The top of a control panel on a benchtop instrument needs support from behind when a key is pressed. A bridge inside the cabinet can give it. Origin on the column's axis at bench level; x to the operator, z up; millimetres.
- Bridge: top z 166, front edge x 43, M3 threads at (36, ±20).
- Panel: underside z 182.1, holes for M2.5 screws from above at (117.5, ±25). Nobody can reach beneath it at assembly.
- A drum of 55 turns at the origin.
- The nearest key's ring nut, 14.5 across, hangs at (123.5, 42.3).
- A circuit board stands at x 145.
- Load: 20 N downward at the panel's holes.
- Dry room air; 200 a year.

Support is wanted 16.1 mm above the place where I can fasten, so the stay is a Z: a foot on the bridge, a riser at x 48 and a long tongue under the panel. I laser-cut it from 1.5 mm DC01, bend it twice and plate it with zinc.

Pressing a key bends it over the bridge's front edge, 74.5 mm from the panel's holes. With 20 N that is 1,490 N mm. A width of 62 mm gives a section modulus of 23.3 mm³, so the stress is 64 MPa, low for this steel. The same width leaves 4 mm to the key's nut.

The foot starts at x 31, 3.5 mm clear of the drum, and has two 3.4 mm holes. The tongue ends at x 124. Its two holes are 4.2 mm, for clinch nuts pressed in beforehand, because no one can hold a loose nut there.

The model, in OpenSCAD:

```openscad
// Panel stay.

$fn = 96;
eps = 0.01;

CLEAR_3 = 3.4;  // clearance hole
CLINCH_HOLE = 4.2;
SHEET = 1.2;
Z_DECK = 184.5;
LUG_T = 1.5;
PANEL_Z = Z_DECK - SHEET;
STAY_SCREWS = [for (s = [1, -1]) [117.5, s * 25]];
STAY_FEET = [for (s = [1, -1]) [36, s * 20]];
STAY_W = 62;
STAY_BACK = 31;
STAY_KNEE = 48;
STAY_FRONT = 124;
Z_BRIDGE = 160;
BRIDGE_T = 6;

low = Z_BRIDGE + BRIDGE_T;
high = PANEL_Z - SHEET;

r_in = LUG_T;          // inside of a bend
r_out = r_in + LUG_T;  // outside of a bend
r_mid = r_in + LUG_T / 2;

function arc(c, r, a0, a1, n = $fn / 4) =
    [for (i = [0 : n]) let (a = a0 + (a1 - a0) * i / n) c + r * [cos(a), sin(a)]];

// Bent sheet in (x, z): foot, riser at the knee, top flange
module stay_section() {
    foot_bend = [STAY_KNEE - r_mid, low + r_out];
    top_bend = [STAY_KNEE + r_mid, high - r_out];
    polygon(concat(
        [[STAY_BACK, low]],
        arc(foot_bend, r_out, -90, 0),
        arc(top_bend, r_in, 180, 90),
        [[STAY_FRONT, high - LUG_T], [STAY_FRONT, high]],
        arc(top_bend, r_out, 90, 180),
        arc(foot_bend, r_in, 0, -90),
        [[STAY_BACK, low + LUG_T]]
    ));
}

// Holes through a sheet whose underside is at z
module drill(points, z, d) {
    for (p = points)
        translate([p[0], p[1], z - eps])
            cylinder(d = d, h = LUG_T + 2 * eps);
}

difference() {
    rotate([90, 0, 0])
        linear_extrude(height = STAY_W, center = true)
            stay_section();
    drill(STAY_FEET, low, CLEAR_3);
    drill(STAY_SCREWS, high - LUG_T, CLINCH_HOLE);
}
```
